Background: a cabinet door is locked with a 5 mm double-bit key. This part takes the key's turn through the door to a locking tongue.

Depths run inward from the underside of the housing's head.

- Housing: a head 4.5 high, and a 14 bore, which its draft widens to 14.1 at the O-ring, down to a shoulder at 9, then a 10 bore to its end at 18.5. The shoulder's inner and outer edges are rounded by 0.4. The shoulder has a recess of 6.9 radius, 150 degrees wide and 4.4 deep.
- The driver may turn 90 degrees and no more, at up to 1.5 N m.
- An 11 x 1.5 O-ring must seal it in the 14 bore and hold it where it is left.
- The tongue is 4 thick with a 7 mm square hole. An M4 x 10 screw with two washers, 1.7 thick together, holds it, and it must not rattle.
- The driver goes in from the front.
- Outdoor-type splash on the key's side.
- 4,000 a year.

Everything on this part lies along one axis, so zinc die casting forms it in one shot; only the O-ring's groove needs two slides. It is chromed.

The key's end is a 5 mm pin with two bits, 9.5 over all and 2 thick. Behind it, a 13.8 mm rim rests on the housing's shoulder. Its groove has an 11.6 seat, which leaves about 1.25 mm for the 1.5 mm cord. That squeeze seals the lock and also brakes it.

Under the rim a lug 60 degrees wide and 4 mm deep runs in the 150 degree recess, which leaves the 90 degrees asked for. The 9.8 mm neck ends 0.15 mm beyond the housing, so clamping the tongue doesn't jam the lock.

The square is 6.8 mm and only 3.8 long. It stays 0.2 mm short of the tongue's far face, so the screw clamps the tongue and not the square's end. The M4 hole is cored, drilled out and tapped 9.5 deep.

CAD program (OpenSCAD, mm):

```openscad
// Lock driver. For a 5 mm double-bit key.

$fn = 96;

eps = 0.01;
DRAFT = 1;
ROOT = 0.5;
LOCK_LENGTH = 18.5;
LOCK_BORE = 14;
LOCK_NECK = 10;
LOCK_SHOULDER = -9;
LOCK_R = 0.4;
LOCK_PLAY = 0.2;
LOCK_END_PLAY = 0.15;
LUG_ANGLE = 60;
LUG_HEIGHT = 4;
RING_Z = -6.8;
RING_GROOVE = 2;
RING_SEAT = 11.6;
CAM = 4;
CAM_SQUARE = 7;
CAM_Z = -LOCK_LENGTH - LOCK_END_PLAY;
DRIVER_END = CAM_Z - CAM + 0.2;
DRIVER_THREAD = 9.5;
DRIVER_DRILLED = 12.5;
DRIVER_CORE = 3.1;
DRIVER_CORED = 14.5;
DRIVER_DRILL = 3.3;
KEY_PIN = 5;
KEY_PIN_TOP = 4;
KEY_BIT = [2, 9.5];
KEY_BIT_TOP = 3;

rim = (LOCK_BORE - LOCK_PLAY) / 2;
neck = (LOCK_NECK - LOCK_PLAY) / 2;
top = 2 * RING_Z - LOCK_SHOULDER;
groove = RING_SEAT / 2;
upper = RING_Z + RING_GROOVE / 2;
lower = RING_Z - RING_GROOVE / 2;
tapped = DRIVER_END + DRIVER_THREAD;
tip = DRIVER_END + DRIVER_DRILLED;

function arc(centre, radius, from, to, steps = 12) =
    [for (i = [0 : steps]) let (a = from + (to - from) * i / steps)
        centre + radius * [cos(a), sin(a)]];

// The side of a drafted post, [radius, height], with a fillet round its foot.
function rooted(radius, height, draft, root) = concat(
    arc([radius - root * tan(draft) + root / cos(draft), root], root, 270, 180 + draft),
    [[radius - height * tan(draft), height]]);

module rooted_disc(diameter, height, draft, root) {
    side = rooted(diameter / 2, height, draft, root);
    rotate_extrude()
        polygon(concat([[0, -eps], [side[0][0], -eps]], side, [[0, height]]));
}

module at_corners(width, height, radius)
    for (x = [-1, 1], y = [-1, 1])
        translate([x * (width / 2 - radius), y * (height / 2 - radius), 0])
            children();

module rooted_rectangle(size, radius, height, draft, root) {
    side = rooted(radius, height, draft, root);
    for (i = [0 : len(side) - 2]) {
        a = side[i];
        b = side[i + 1];
        hull()
            at_corners(size[0], size[1], radius)
                rotate_extrude()
                    polygon([[0, a[1] - eps], [a[0], a[1] - eps], a, b, [0, b[1]]]);
    }
}

// A sector with rounded corners, narrowing by the draft as it rises.
module sector(radius, start, angle, height, draft, corner = 0.6) {
    inset = height * tan(draft);
    turn = asin(corner / (radius - corner));
    hull() {
        for (p = [[radius - corner, start + turn],
                  [radius - corner, start + angle - turn],
                  [corner / sin(angle / 2), start + angle / 2]])
            rotate([0, 0, p[1]])
                translate([p[0], 0, 0])
                    cylinder(h = height, r1 = corner, r2 = corner - inset);
        rotate([0, 0, start + turn])
            rotate_extrude(angle = angle - 2 * turn)
                polygon([[radius / 2, 0], [radius, 0], [radius - inset, height], [radius / 2, height]]);
    }
}

module head() {
    foot = LOCK_SHOULDER + LOCK_R;
    rotate_extrude()
        polygon(concat(
            [[0, LOCK_SHOULDER],
             [rim - LOCK_R, LOCK_SHOULDER],
             [rim, foot],
             [rim - (lower - foot) * tan(DRAFT), lower]],
            arc([groove + LOCK_R, lower + LOCK_R], LOCK_R, 270, 180),
            arc([groove + LOCK_R, upper - LOCK_R], LOCK_R, 180, 90),
            [[rim - (upper - foot) * tan(DRAFT), upper],
             [rim - (top - foot) * tan(DRAFT), top],
             [0, top]]));
}

module key() {
    translate([0, 0, top]) {
        rooted_disc(KEY_PIN, KEY_PIN_TOP - top, DRAFT, ROOT);
        rooted_rectangle(KEY_BIT, 0.5, KEY_BIT_TOP - top, DRAFT, ROOT);
    }
}

module cam_square() {
    side = CAM_SQUARE - LOCK_PLAY;
    height = CAM_Z - DRIVER_END;
    translate([0, 0, DRIVER_END])
        hull()
            at_corners(side, side, 0.6)
                cylinder(h = height + eps, r1 = 0.6 - height * tan(DRAFT), r2 = 0.6);
}

difference() {
    union() {
        head();
        translate([0, 0, LOCK_SHOULDER])
            mirror([0, 0, 1])
                rooted_disc(2 * neck, LOCK_SHOULDER - CAM_Z, 0.8, LOCK_R);
        key();
        translate([0, 0, LOCK_SHOULDER + LOCK_R])
            mirror([0, 0, 1])
                sector(rim - 0.2, 45 - LUG_ANGLE / 2, LUG_ANGLE, LUG_HEIGHT + LOCK_R, 2);
        cam_square();
    }
    // M4
    rotate_extrude()
        polygon([[0, DRIVER_END - eps], [2, DRIVER_END - eps], [2, tapped],
                 [DRIVER_DRILL / 2, tapped], [DRIVER_DRILL / 2, tip - 1], [0, tip]]);
    translate([0, 0, DRIVER_END])
        cylinder(h = DRIVER_CORED, r1 = DRIVER_CORE / 2, r2 = DRIVER_CORE / 2 - DRIVER_CORED * tan(1.5));
}
```
